This part closes the top of a welded tower and carries a robot's cast base. The datum is the tower's axis. Below it stand four 100 mm square legs, centred 340 mm out both ways, with rails of the same tube between them. From above come eight M24 bolts at (±340, ±215) and (±215, ±340), which reach 29 mm into the part, and two 16 mm locating pins at (350, 168) and (-350, -168). The base rests on four corner pads, from 150 to 385 mm out both ways. Fitters must reach twelve M16 screws on a 240 mm circle in the base from below; a 360 mm round cover with six M6 screws on a 334 mm circle closes that way afterwards. The arm tips the joint with about 11 kN m at rest; allow 25 in an emergency stop. It stands in a dusty yard. We need 120 a year.

The bolts reach 29 mm, so I take 30 mm plate and thread it right through. The arm swings round, and each bolt is 402 mm from the axis. At 25 kN m the bolt in line with the arm pulls 25,000,000 x 402 / 647,300 = 15.5 kN, which M24 threads in S235 carry easily, and S235 welds well to the legs. A 780 mm square covers the legs out to their outer faces, with 14 mm corner radii.

The middle hole is 300 mm. It passes the screw heads on the 240 circle and leaves 17 mm to the centres of the cover's M6 threads, which are 12 mm deep from below.

Plate this thick is flame-cut. The outer edges get a 1 mm chamfer on both faces, as hands meet them. Fitters also reach through the middle hole, where a sharp flame-cut edge would cut their arms, so its edges get the same 1 mm chamfer on both faces. Welding pulls the plate and the top face stays as rolled, so the base has to be levelled on it with shims.

The part in CadQuery (millimetres):

```python
"""Top plate."""

from math import radians, tan
import cadquery as cq

PITCH = {6: 1}
EDGE_BREAK = 1

TUBE_R = 14
TOWER_TOP = 780
TOP_T = 30
TOP_HOLE = 300
BOLT_AT = [(sx * a, sy * b) for a, b in ((340, 215), (215, 340)) for sx in (-1, 1) for sy in (-1, 1)]
PIN_AT = [(350, 168), (-350, -168)]


def tapped(m, depth):
    """A blind tapped hole, upwards from the origin, with its tap drill."""
    core, end = m / 2 - PITCH[m] / 2, depth + 3 * PITCH[m]
    return (
        cq.Workplane("XZ")
        .polyline([
            (0, 0), (m / 2, 0), (m / 2, depth), (core, depth),
            (core, end), (0, end + core * tan(radians(20))),
        ])
        .close()
        .revolve(360, (0, 0), (0, 1))
        .val()
    )


cover_tap = tapped(6, 12)
cover_taps = (
    cq.Workplane("XY")
    .polarArray(334 / 2, 30, 360, 6)
    .eachpoint(lambda place: cover_tap.moved(place))
)

result = (
    cq.Workplane("XY")
    .box(TOWER_TOP, TOWER_TOP, TOP_T, centered=(True, True, False))
    .edges("|Z").fillet(TUBE_R)
    .faces(">Z").workplane(origin=(0, 0, 0)).hole(TOP_HOLE)
    .faces("|Z").edges().chamfer(EDGE_BREAK)  # outside, and round the hole that fitters reach through
    .faces(">Z").workplane(origin=(0, 0, 0))
    .pushPoints(BOLT_AT).hole(24)
    .faces(">Z").workplane(origin=(0, 0, 0))
    .pushPoints(PIN_AT).cskHole(16, 17, 90)
    .cut(cover_taps)
)
```
